Front half of a handheld pipette's housing; 5,000 a year. Datum: display face above the joystick; x across, y up the face, z outward, mm. The grip runs 45° to the face.

- Rear shell: seam 8 behind the face, 45 wide there; screws from behind at (±8, 31.5), (±11, 81.5), (±7.5, −59.4).
- Main board: front at z −9, on the first four screws.
- Display glass 31 × 40 at (0, 57); window 35.2 wide, y 28 to 82, 1.3 thick with its adhesive.
- Joystick dome: radius 15 about (0, 0, −14.8), tilts 12°.
- Two keys: x 2.2 to 17.3 either side, y 14 to 26.
- Motor bracket: foot screws along the grip at (±6.2, −79.6, −66.8), thrust 120 N up the grip; 3 mm forks at the last two shell screws, front z −49.4.
- Ejector button: 19.4 across, slides 5.5 along the grip through (0, −20, −7.6), pushes backward with 15 N.
- Micro-USB socket in the top edge, z −7.9.
- Name strip: 6.2 × 59, glued into the grip's front, its back centred at (0, −67.6, −42).
- Wiped with ethanol.

Nearly everything here faces the display's direction: window, keys, joystick, board screws. So I mould the shell in PC-ABS and pull it square to the display, which forms all those openings and bosses without slides. The two foot screws run 45° to that pull, so their 1.75 mm pilots are drilled in a jig.

The wall is 1.8 mm, but 2.9 mm round the keys, 1.4 mm under the window and about 1.1 mm behind the name strip. The window's recess is 1.5 mm deep in the middle, which leaves the 1.3 mm window 0.2 mm below the face there. With a front fullness of 5 in `SHELL_ROWS` the face would curve down to about z −0.7 beside the window, and the window's long edges would stand about 0.5 mm proud and catch scratches. So the fullness is 12 in the rows from 19 to 76, which keeps the face beside the window above z −0.1 and the long edges at least 0.1 mm below it. Board bosses are 4.6 mm across and reach down to the board's front.

The bracket's thrust goes into two long bosses that stand on its foot. Two 1.2 mm ribs follow the button's back and take its 15 N, so its rod isn't bent.

A rebate along the seam takes the rear shell's lip. The grip's seam has screws only at the forks, so two pairs of slanted ribs hook behind the rear shell's and keep the seam shut.

The model, in CadQuery:

```python
"""Front shell."""

from math import cos, degrees, pi, radians, sin, tan
import cadquery as cq

DRAFT = 0.6
PILOT_D = 1.75
BOSS_D = 4.6
LIP_INSET, LIP_H, LIP_PLAY = 0.9, 0.9, 0.05  # the front and rear shells overlap at their seam
EJECT = 5.5
GRIP = cq.Location((0, 0, 162))
FOOT_T = 4
FORK = (-11, 29.5)
FORK_X = 7.5
FORK_T = 3
FOOT_SCREWS = [(6.2, -14), (-6.2, -14)]
FOOT_PILOT = 6.2
BUTTON_R = 9.7
BUTTON_Y = -13.8
BUTTON_BACK = -12.1
BUTTON_FOOT = 68
BUTTON_BACK_R, BUTTON_BACK_Y = 50.1, BUTTON_BACK + 49.1  # the hollow of its back
BUTTON_RIB_X, BUTTON_RIB_Y, BUTTON_RIB_T, BUTTON_RIB_FOOT, BUTTON_RIB_TOP = (6, 18), -21.4, 1.2, -17, 85  # two ribs of the shell back it
STRIP_SIZE = (6.2, 59)
TAB_H = 4.6
STRIP = GRIP * cq.Location((0, -23.05, 30), (1, 0, 0), 92.3)
LEAN, WALL = 45, 1.8
DECK = cq.Location((0, -5, 269.5), (1, 0, 0), LEAN)
GRIP_ON_DECK = DECK.inverse * GRIP
SEAM, BEND_END, BEND_R, SEAM_LEAN = -8, 9, 40, 0.05
CATCHES, CATCH_IN, CATCH_T, CATCH_LAP = (-48, -14), 4.6, 1, 4  # places along the seam
SHELL_ROWS = [  # place along the seam, half width, (depth, fullness) in front and behind
    (-112, 12.4, (17.4, 2.2), (15.6, 2.2)),
    (-98, 13, (18, 2.2), (16.9, 2.2)),
    (-84, 13.7, (18.5, 2.2), (18.2, 2.2)),
    (-70, 14.4, (19.1, 2.2), (19.1, 2.3)),
    (-58, 14.9, (19.6, 2.2), (19.5, 2.3)),
    (-48, 15.3, (20.1, 2.3), (19.7, 2.3)),
    (-40, 15.6, (20.5, 2.4), (19.7, 2.3)),
    (-33, 15.8, (20.3, 2.5), (19.6, 2.3)),
    (-27, 16, (17.8, 2.7), (19.4, 2.4)),
    (-21, 16.2, (14.2, 3.1), (19.1, 2.5)),
    (-14, 16.7, (11, 3.6), (18.8, 2.6)),
    (-7, 17.9, (9, 4), (18.6, 2.8)),
    (1, 19.8, (8, 4.4), (18.5, 3)),
    (9, 21.4, (7.8, 4.8), (18.4, 3.3)),
    (19, 22.2, (8, 12), (17.8, 3.6)),  # from here up the front is full, to keep the window's long edges below the face
    (30, 22.5, (8, 12), (16.8, 3.9)),
    (43, 22.5, (8, 12), (16, 4)),
    (56, 22.5, (8, 12), (15.7, 4)),
    (68, 22.5, (8, 12), (15.6, 4)),
    (76, 22.5, (8, 12), (15.5, 4))]
TOP_L = 12.4
TOP_ROWS = [  # shares of length, width and depth
    (0.22, 1, 1), (0.43, 0.99, 0.985), (0.6, 0.935, 0.95), (0.72, 0.83, 0.89), (0.81, 0.7, 0.81),
    (0.88, 0.56, 0.71), (0.93, 0.43, 0.6), (0.965, 0.31, 0.48), (0.985, 0.21, 0.36)]
CEILING = -2.9
RECESS = -1.5
WINDOW_HALF, WINDOW_FOOT, WINDOW_TOP, WINDOW_SAG = 17.6, 30.5, 81.6, 2.3
SCREEN_Y = 57
GLASS_SIZE = (31, 40)
KEY_X = (2.2, 17.3)
KEY_INNER = (-4, 24.8)
KEY_OUTER = (-13, 39.5)
PIVOT = -14.8
DOME_R = 15
DISH_FLOOR, DISH_R, DISH_RIM_R, DISH_END, DOME_HOLE_R, BEAD_R = -4.2, 13.2, 18, 20, 11.6, 0.7
BOARD_T = 1
MAIN_Z = -10
MAIN_HOLES = [(x * way, y) for x, y in ((8, 31.5), (11, 81.5)) for way in (1, -1)]
FORK_ON_DECK = (GRIP_ON_DECK * cq.Location((0, *FORK))).toTuple()[0]


def placed(part, location):
    return cq.Workplane(obj=part.val().moved(location))


def turned(*points):
    """An outline of (r, z) points, turned about Z."""
    return cq.Workplane("XZ").polyline(points).close().revolve(360, (0, 0, 0), (0, 1, 0))


def peg(d, start, end, draft=DRAFT):
    """A round boss or hole along Z, d across at start, that narrows toward end."""
    return turned((0, start), (d / 2, start), (d / 2 - abs(end - start) * tan(radians(draft)), end), (0, end))


def pad(width, length, start, end, draft=DRAFT):
    """A rectangular block or pocket along Z that narrows from start toward end."""
    loss = 2 * abs(end - start) * tan(radians(draft))
    return (
        cq.Workplane("XY", origin=(0, 0, start))
        .rect(width, length)
        .workplane(offset=end - start)
        .rect(width - loss, length - loss)
        .loft(ruled=True)
    )


def station(u):
    """The frame of the section at u along the seam, which runs up the grip, round the bend and up the display."""
    turn = min(max((BEND_END - u) / BEND_R, 0), radians(LEAN))
    return (cq.Location((0, BEND_END, SEAM - BEND_R), (1, 0, 0), degrees(turn))
            * cq.Location((0, u - BEND_END + BEND_R * turn, BEND_R)))


def section(u, half, depth, fullness):
    """Half a superellipse that leans in from the seam and begins 1 beyond it."""
    points = []
    for angle in (pi * k / 16 for k in range(17)):
        reach = (abs(cos(angle)) ** fullness + abs(sin(angle)) ** fullness) ** (-1 / fullness)
        rise = (depth + 1) * reach * sin(angle) - 1
        points.append(cq.Vector((half - SEAM_LEAN * rise) * reach * cos(angle), 0, rise))
    curve = cq.Edge.makeSpline(points, parameters=list(range(17)))
    return cq.Wire.assembleEdges([curve, cq.Edge.makeLine(points[-1], points[0])]).moved(station(u))


def skin_rows(inset):
    rows = [(u, half - inset, depth - inset, fullness) for u, half, (depth, fullness), _ in SHELL_ROWS]
    u, half, depth, fullness = rows[-1]
    return rows + [(u + (TOP_L - inset) * a, half * b, depth * c, fullness) for a, b, c in TOP_ROWS]


def skin(inset=0):
    """The body of the front half of the handle, inset below its outer face."""
    return cq.Workplane(obj=cq.Solid.makeLoft([section(*row) for row in skin_rows(inset)]))


def lip_room(play=0):  # all that the rear shell's lip encloses
    corners = [(1, -0.5), (1, LIP_H + 2 * play), (-1, LIP_H + 2 * play), (-1, -0.5)]
    wires = []
    for u, half, *_ in skin_rows(LIP_INSET - play):
        points = [cq.Vector(way * (half - 2 * SEAM_LEAN * rise), 0, rise) for way, rise in corners]
        wires.append(cq.Wire.makePolygon(points, close=True).moved(station(u)))
    return cq.Workplane(obj=cq.Solid.makeLoft(wires))


def beyond_seam():
    """All that lies past the seam, seen from the front half."""
    low, bend, top = -160, BEND_END - BEND_R * radians(LEAN), 130

    def at(u):
        return station(u).toTuple()[0][1:]

    return (
        cq.Workplane("YZ", origin=(-60, 0, 0))
        .moveTo(*at(bend))
        .threePointArc(at(0), at(BEND_END))
        .lineTo(*at(top))
        .lineTo(top, -200)
        .lineTo(-200, -200)
        .lineTo(-200, at(low)[1])
        .lineTo(*at(low))
        .close()
        .extrude(120)
    )


def catches():  # slanted ribs of the front shell hook behind those of the rear and keep the grip's seam shut
    ribs = cq.Workplane("XY")
    for u, half, *_ in (row for row in SHELL_ROWS if row[0] in CATCHES):
        x, y, z = station(u).toTuple()[0]
        rib = pad(6, CATCH_T, -CATCH_LAP, 22, draft=-DRAFT)
        # clear of the rear shell's lip and wall
        rib = rib.cut(pad(6, 3, 2.6, -CATCH_LAP - 2, draft=-DRAFT).translate((2.3, 0, 0)))
        ribs = ribs.add(rib.translate((x + half - CATCH_IN + 3, y + (CATCH_T + LIP_PLAY) / 2, z)))
    ribs = ribs.combine()
    return ribs.union(ribs.mirror("YZ")).intersect(skin(WALL / 2).union(beyond_seam()))


def below_grip():
    """All that lies under the shells' lower edge; the front shell keeps a tab."""
    room = (
        cq.Workplane("XZ", origin=(0, 150, 0))
        .polyline([(-60, -150), (60, -150), (60, 0), (6.3, 0), (2.3, -TAB_H), (-2.3, -TAB_H), (-6.3, 0), (-60, 0)])
        .close()
        .extrude(300)
        .edges("|Y")
        .edges(cq.selectors.BoxSelector((-10, -1, -10), (10, 1, 1)))
        .fillet(3)
    )
    return placed(room, GRIP_ON_DECK)


def window_recess(grow=0):
    half, foot, top = WINDOW_HALF + grow, WINDOW_FOOT - grow, WINDOW_TOP + grow
    return (
        cq.Workplane("XY", origin=(0, 0, RECESS))
        .moveTo(-half, foot - WINDOW_SAG)
        .threePointArc((0, foot), (half, foot - WINDOW_SAG))
        .lineTo(half, top - WINDOW_SAG)
        .threePointArc((0, top), (-half, top - WINDOW_SAG))
        .close()
        .extrude(3)
        .edges("|Z").edges(">Y").fillet(2.5 + grow)
        .edges("|Z").edges("<Y").fillet(0.8 + grow)
    )


def key_opening(way, grow=0):
    """The opening of the right (1) or left (-1) key: a piece of the ring round the joystick."""
    ends = (
        cq.Workplane("XY")
        .box(KEY_X[1] - KEY_X[0] + 2 * grow, 30, 40)
        .translate((way * sum(KEY_X) / 2, 20, 0))
    )
    return (
        cq.Workplane("XY", origin=(0, 0, CEILING - 1))
        .moveTo(0, KEY_OUTER[0]).circle(KEY_OUTER[1] + grow)
        .moveTo(0, KEY_INNER[0]).circle(KEY_INNER[1] - grow)
        .extrude(6)
        .intersect(ends)
        .edges("|Z").fillet(1.2 + grow)
    )


def dish(grow=0):
    """The hollow round the joystick, which runs out toward the ejector button."""
    floor, rim = (DISH_R + grow / 2, DISH_FLOOR - grow), (DISH_RIM_R + grow / 2, 0.2 - grow)
    hollow = (
        cq.Workplane("XZ")
        .moveTo(*floor)
        .spline([rim], tangents=[(1, 0.2), (1, 0.3)], includeCurrent=True)
        .lineTo(rim[0], 3)
        .lineTo(0, 3)
        .lineTo(0, floor[1])
        .close()
        .revolve(360, (0, 0, 0), (0, 1, 0))
    )

    def outline(r):
        return [(r - 1, -2), (1 - r, -2), (3.5 - r, -DISH_END), (r - 3.5, -DISH_END)]

    runout = (
        cq.Workplane("XY", origin=(0, 0, floor[1]))
        .polyline(outline(floor[0])).close()
        .workplane(offset=rim[1] - floor[1])
        .polyline(outline(rim[0])).close()
        .loft(ruled=True)
    )
    return hollow.union(runout)


def front_body():
    """The front shell as a solid, with the joystick's dish and the recesses of window and name strip."""
    width, length = STRIP_SIZE[0] + 0.2, STRIP_SIZE[1] + 0.2
    flare = 2 * 2 * tan(radians(48))
    strip = (
        cq.Workplane(cq.Plane(DECK.inverse * STRIP))
        .slot2D(length, width, 90)
        .workplane(offset=2)
        .slot2D(length + flare, width + flare, 90)
        .loft(ruled=True)
    )
    return skin().cut(dish()).cut(window_recess(0.15)).cut(strip)


def usb_opening():  # for a micro-B socket on the board's tongue
    return cq.Workplane("XY", origin=(0, 88, MAIN_Z + 2.1)).box(10, 6, 4.6)


def foot_bosses():  # they take the thrust of the bracket's foot; their tops slope with the mould's pull
    boss = (
        cq.Workplane("XY", origin=(0, 0, FOOT_T))
        .polyline([(-2.5, -8), (2.5, -8), (2.1, BOSS_D / 2), (-2.1, BOSS_D / 2)])
        .close()
        .extrude(20)
        .edges("|Z").edges(">Y").fillet(1.8)
    )
    right, left = (boss.translate((x, y, 0)) for x, y in FOOT_SCREWS)
    slope = cq.Location((*FOOT_SCREWS[0], FOOT_T + 8.5), (1, 0, 0), -LEAN - 1)
    return right.union(left).cut(cq.Workplane(cq.Plane(slope)).rect(100, 100).extrude(50))


board_top, fork_top = MAIN_Z + BOARD_T, FORK_ON_DECK[2] + FORK_T / 2
forks = [(x, FORK_ON_DECK[1], 0) for x in (FORK_X, -FORK_X)]

room = skin(WALL).cut(pad(80, 120, CEILING, 5).translate((0, 40, 0))).cut(dish(1.6))
for way in (1, -1):  # ribs take the side thrust of the button's slanted face
    rib = pad(BUTTON_RIB_X[1] - BUTTON_RIB_X[0], BUTTON_RIB_T, BUTTON_RIB_FOOT, 0, draft=-DRAFT)
    room = room.cut(rib.translate((way * sum(BUTTON_RIB_X) / 2, BUTTON_RIB_Y, 0)))

bracket_bosses = placed(foot_bosses(), GRIP_ON_DECK)
for place in forks:
    bracket_bosses = bracket_bosses.union(peg(BOSS_D, fork_top, fork_top + 20, -DRAFT).translate(place))
bracket_bosses = bracket_bosses.intersect(skin(WALL / 2))

# the ribs follow the button's back and lead it in
back = BUTTON_BACK_R - 0.1
button_back = placed(
    turned((0, -6), (back, -6), (back, 0), (back - 2, 2), (0, 2)),
    GRIP_ON_DECK * cq.Location((0, BUTTON_BACK_Y, BUTTON_RIB_TOP)),
)
button_hole = (
    cq.Workplane(cq.Plane(GRIP_ON_DECK))
    .workplane(offset=BUTTON_FOOT - EJECT - 1)
    .center(0, BUTTON_Y)
    .circle(BUTTON_R + 0.2)
    .extrude(45)
    .cut(cq.Workplane("XY", origin=(0, 24.7, -50)).circle(40).extrude(100))
    .cut(button_back)
)

shell = front_body()
for hollow in (room, beyond_seam(), lip_room(LIP_PLAY), below_grip(), button_hole, usb_opening()):
    shell = shell.cut(hollow)

# a bead rings the dome
bead = cq.Solid.makeTorus((DOME_HOLE_R + DISH_R) / 2, BEAD_R, cq.Vector(0, 0, DISH_FLOOR - 0.1), cq.Vector(0, 0, 1))
shell = (
    shell.union(cq.Workplane(obj=bead))
    .cut(cq.Workplane("XY", origin=(0, 0, PIVOT)).sphere(DOME_R + 0.4))
    .cut(peg(2 * DOME_HOLE_R, PIVOT, 3, 0))
)

glass = (
    cq.Workplane("XY", origin=(0, SCREEN_Y, CEILING - 1))
    .rect(GLASS_SIZE[0] + 0.4, GLASS_SIZE[1] + 0.4)
    .extrude(6)
)
shell = shell.cut(key_opening(1, 0.2)).cut(key_opening(-1, 0.2)).cut(glass)
shell = shell.union(bracket_bosses).union(catches())

for x, y in MAIN_HOLES:
    shell = shell.union(peg(BOSS_D, CEILING + 0.5, board_top).translate((x, y, 0)))
    shell = shell.cut(peg(PILOT_D, board_top, CEILING - 0.2).translate((x, y, 0)))
for place in forks:
    shell = shell.cut(peg(PILOT_D, fork_top, fork_top + 5.8).translate(place))
for x, y in FOOT_SCREWS:
    pilot = peg(PILOT_D, FOOT_T, FOOT_T + FOOT_PILOT, 0)
    shell = shell.cut(placed(pilot, GRIP_ON_DECK * cq.Location((x, y, 0))))

result = shell
```
